- Shields a motor's encoder from workshop dust and knocks, and lets its lead out at the top.
- Datum: the cover's joint face and the shaft axis; depths run away from the motor.
- The motor's rear cap has four M4 holes on R47.5 at 57° + 90° steps, with stops that the cover rests on. A 1.5 mm gasket is squeezed to 1.2 between them.
- A rim on the cap, 73.4 mm across, enters by 1.8 mm. At the top it steps out to 38.2 above the axis, 21.4 wide.
- Inside: a 66 mm board to 4.4 deep, a shroud to 20.5 deep, and six loose cores with a plug.
- Lead: a bought M16 x 1.5 gland, pointing up, 15.3 deep, with a 20 mm sealing face.
- No more than 50 mm deep. The cap's outside is 111.5 mm square, with its corners cut back to leave a cross with arms 74.5 mm wide.
- 95 °C; painted black, like the cap; it must be earthed.
- 6,000 a year.

A drum, a flange and a boss in one thin shell suit die casting in A380. As metal, the cover can be earthed through its screws, but paint would break that path. It must be kept off the flange under the screws' washers, 8 mm across at each hole, and out of the cap's threads.

The drum is 80 mm across with 3 mm walls, so its inside fits round the cap's rim with 0.3 mm of play. At 30.5 mm deep it leaves 7 mm behind the shroud for the cores.

The gland needs a flat and a thread, which a round wall can't give. A boss 28 mm wide rises at the top and is milled to a 20 mm seat, 42.3 mm above the axis. About 4.3 mm of wall holds just under three turns; enough for a nylon gland, but not to be overtightened. The boss's inside also fits over the rim's step and clocks the cover.

The flange, 3.5 mm thick, is a cross of 88 x 59 mm that reaches out only to the screws. That leaves little more than 1 mm of metal outside the 4.5 mm holes, which I accept. The cover takes a pull on the encoder lead and knocks. The screws' grip carries the pull and light knocks: at 2,000 N each and a friction of 0.15 they hold 4 x 2,000 x 0.15 = 1,200 N sideways before a hole's edge is loaded. A harder knock may break an edge out: a 0.5 kg spanner that falls 1 m and is stopped within 1 mm strikes with 0.5 x 9.81 x 1,000 / 1 = about 4,900 N. The cap's rim stops the cover after 0.3 mm, so it stays over the encoder even then.

The part in FreeCAD (millimetres):

```python
"""Encoder cover."""

import math
import FreeCAD as App
import Part
from FreeCAD import Vector

FRONT_L, STACK_L, REAR_L = 22, 114, 22
STACK_REAR = -FRONT_L - STACK_L
BACK = STACK_REAR - REAR_L
WALL = 3
STOCK = 0.5
DRAFT_OUT = 1
CAST_R = 1
COVER_D, COVER_L, COVER_EDGE_R, COVER_ARM_W, COVER_ARM_L, COVER_ARM_R, COVER_FLANGE_T = 80, 30.5, 1.5, 59, 88, 3.5, 3.5
BOSS_R = (2.2, 1.5)  # the boss's corners outside and inside
COVER_SCREW_R = 47.5
COVER_SCREW_ANGLE = 57
COVER_HOLE_D = 4.5
BOSS_W, BOSS_TOP, GLAND_Z, GLAND_SEAT, GLAND_SEAT_D = 28, 43, -174.5, 42.3, 20
BOSS_WALL = 4.5
GLAND_D = 16
GASKET_GAP = 1.2
COVER_Z = BACK - GASKET_GAP


def polar(r, angle):
    return r * math.cos(math.radians(angle)), r * math.sin(math.radians(angle))


def ring_of(r, count, start):
    return [polar(r, start + k * 360 / count) for k in range(count)]


COVER_SCREWS = ring_of(COVER_SCREW_R, 4, COVER_SCREW_ANGLE)


def cross_corners(width, arm, lip, root):
    """The twelve corners of a cross, each with its radius."""
    quarter = [(width / 2, arm / 2, lip), (arm / 2, arm / 2, root), (arm / 2, width / 2, lip)]
    return [(App.Rotation(Vector(0, 0, 1), 90 * k).multVec(Vector(x, y, 0)), r)
            for k in range(4) for x, y, r in quarter]


def rounded(corners):
    """A wire through square corners (point, radius)."""
    edges, ends = [], []
    for i, (p, r) in enumerate(corners):
        if r:
            u = (corners[i - 1][0] - p).normalize()
            v = (corners[(i + 1) % len(corners)][0] - p).normalize()
            ends.append((p + u * r, p + (u + v) * (r * (1 - math.sqrt(0.5))), p + v * r))
        else:
            ends.append((p, None, p))
    for i, (start, middle, end) in enumerate(ends):
        if middle is not None:
            edges.append(Part.Arc(start, middle, end).toShape())
        edges.append(Part.LineSegment(end, ends[(i + 1) % len(ends)][0]).toShape())
    return Part.Wire(edges)


def cover_flange_outline(inset):
    return rounded(cross_corners(COVER_ARM_L - 2 * inset, COVER_ARM_W - 2 * inset, COVER_ARM_R - inset, 0))


def cover_outline(inset, wall=0, top=BOSS_TOP):
    """The cover's drum with the gland boss, or the room inside it."""
    drum = COVER_D / 2 - wall - inset
    side = BOSS_W / 2 - wall - inset
    top = top - inset
    corner = BOSS_R[bool(wall)] - inset
    root = BOSS_R[bool(wall)] + inset
    # Centre of the fillet between the drum and the boss
    cx = side + root
    centre = Vector(cx, math.sqrt((drum + root) ** 2 - cx ** 2), 0)
    inward = centre * (-1 / (drum + root))
    k = corner * (1 - math.sqrt(0.5))
    right = [
        centre + inward * root,
        centre + (inward + Vector(-1, 0, 0)).normalize() * root,
        Vector(side, centre.y, 0),
        Vector(side, top - corner, 0),
        Vector(side - k, top - k, 0),
        Vector(side - corner, top, 0),
    ]
    p = right + [Vector(-q.x, q.y, 0) for q in reversed(right)]
    curves = [
        Part.Arc(p[0], p[1], p[2]),
        Part.LineSegment(p[2], p[3]),
        Part.Arc(p[3], p[4], p[5]),
        Part.LineSegment(p[5], p[6]),
        Part.Arc(p[6], p[7], p[8]),
        Part.LineSegment(p[8], p[9]),
        Part.Arc(p[9], p[10], p[11]),
        Part.Arc(p[11], Vector(0, -drum, 0), p[0]),
    ]
    return Part.Wire([c.toShape() for c in curves])


def drafted(outline, z0, z1, draft, radius=0):
    """The outline at z0, drawn down to z1 and narrowing by the draft, with its far edge rounded."""
    near = outline(0)
    near.translate(Vector(0, 0, z0))
    far = outline((z0 - z1) * math.tan(math.radians(draft)))
    far.translate(Vector(0, 0, z1))
    solid = Part.makeLoft([near, far], True, True)
    if radius:
        solid = solid.makeFillet(radius, [e for e in solid.Edges if e.CenterOfMass.z < z1 + 0.01])
    return solid


def cover_casting():
    """From its joint face at z = 0 backward."""
    flange = drafted(cover_flange_outline, STOCK, -COVER_FLANGE_T, 3)
    drum = drafted(cover_outline, STOCK, -COVER_L, DRAFT_OUT, COVER_EDGE_R)
    casting = flange.fuse(drum).removeSplitter()
    back = [f for f in casting.Faces if abs(f.CenterOfMass.z + COVER_FLANGE_T) < 1e-4][0]
    foot = [e for w in back.Wires if not w.isSame(back.OuterWire) for e in w.Edges]
    casting = casting.makeFillet(0.6, foot)
    room = drafted(lambda inset: cover_outline(inset, WALL, BOSS_TOP - BOSS_WALL),
                   STOCK, -COVER_L + WALL, 1.8, CAST_R)
    return casting.cut(room)


cover = cover_casting()
cover = cover.cut(Part.makeCylinder(COVER_D, 1))
for x, y in COVER_SCREWS:
    cover = cover.cut(Part.makeCylinder(COVER_HOLE_D / 2, 2 * COVER_FLANGE_T + 1,
                                        Vector(x, y, -COVER_FLANGE_T - 0.5)))
# Seat and thread for the gland
cover = cover.cut(Part.makeCylinder(GLAND_SEAT_D / 2, 2,
                                    Vector(0, GLAND_SEAT, GLAND_Z - COVER_Z), Vector(0, 1, 0)))
cover = cover.cut(Part.makeCylinder(GLAND_D / 2, BOSS_WALL + 2,
                                    Vector(0, GLAND_SEAT, GLAND_Z - COVER_Z), Vector(0, -1, 0)))

result = cover
Part.show(result)
```
